Children tug at the lead of a toy's touch sensor. This piece has to keep a 10 N pull away from three solder joints.

- The wires are 1.2 mm across, with PVC insulation. They rise square from the board in a row at 2.54 mm pitch.
- The sensor's cover lies 3.9 mm above the board. Above the wires it has a hollow 6.9 mm wide along the row, and beyond that its underside is flat.
- Two rails under the cover leave 10.3 mm along the row.
- The wires go on through a slot in the cover and then bend freely.
- It is put on the lead before soldering, and the cover is screwed down last.
- 20,000 a year, for indoor use.

The pull has to go from the wires into the cover. I make a small block of rigid PVC, the same family as the insulation, so that it bonds to the wires.

It is 10 mm long, 3.6 mm wide and 3.8 mm high, with 0.1 mm to spare under the cover. At 10 mm it overlaps the 6.9 mm hollow by about 1.5 mm at each end. A 10 N pull then presses on some 10 mm², about 1 MPa.

Three through holes of 1.2 mm at 2.54 mm pitch fit the wires without play. They are 2.8 mm long, as a channel 1 mm high runs below them. The bond has pi x 1.2 x 2.8 x 3 = 32 mm², so it sees about 0.32 MPa if the wires share the pull, and 0.95 MPa if a child tugs at one alone; that is to be proved by a pull test, on one wire too. The block moulds with a straight pull along the holes, tapers by 1°, and is gated at one end.

A soft block on straight wires would leave the pull to the solder: it must rise 0.1 mm to the cover and then, in soft PVC of about 15 MPa stiffness, bow some 0.3 mm into the hollow before it carries 10 N. Rigid PVC, at about 2500 MPa, bows only some 0.01 mm, but the wires still need slack below the block. The channel makes room for it. It is 7 mm wide and leaves a foot of 1.5 mm at each end, so the block stands on the board and can't drop and flex the strands.

The wires are soldered with a 0.6 mm spacer under each foot and only bare strands below the holes, 1.6 mm long. With the spacers out, the block is pushed some 1.2 mm aside, across the row, as it goes down to the board; the strands then lean over, where a straight push would load them end-on and strain the bond. Leaning, they are still all but taut, so the block is then slid back over the joints. The strands now bow out to one side and have 1.6 - 1 = 0.6 mm of slack. The rise and the bow take 0.11 mm of it, so the block bears on the cover before the strands draw tight, and about 0.5 mm is left for the insulation to give.

The model, in CadQuery:

```python
"""Lead block. Bonded on the sensor's three wires and caught between board and cover, so a pull spares the solder"""

import cadquery as cq

CORNER = 0.5
DRAFT = 1
WIRE = 1.2
KK254_PITCH = 2.54  # of a series of keyed headers
LEAD_BLOCK = (10, 3.6, 3.8)
LEAD_CHANNEL = (7, 1)  # width and height of the room for slack strands, between the block's feet

outline = cq.Sketch().rect(*LEAD_BLOCK[:2]).vertices().fillet(CORNER).reset()
channel = (
    cq.Workplane("XY")
    .rect(LEAD_CHANNEL[0], LEAD_BLOCK[1] + 1)
    .extrude(LEAD_CHANNEL[1], taper=DRAFT)
)

block = (
    cq.Workplane("XY")
    .placeSketch(outline)
    .extrude(LEAD_BLOCK[2], taper=DRAFT)
    .cut(channel)
    .faces(">Z")
    .workplane(origin=(0, 0, 0))
    .rarray(KK254_PITCH, 1, 3, 1)
    .hole(WIRE)
)

result = block
```
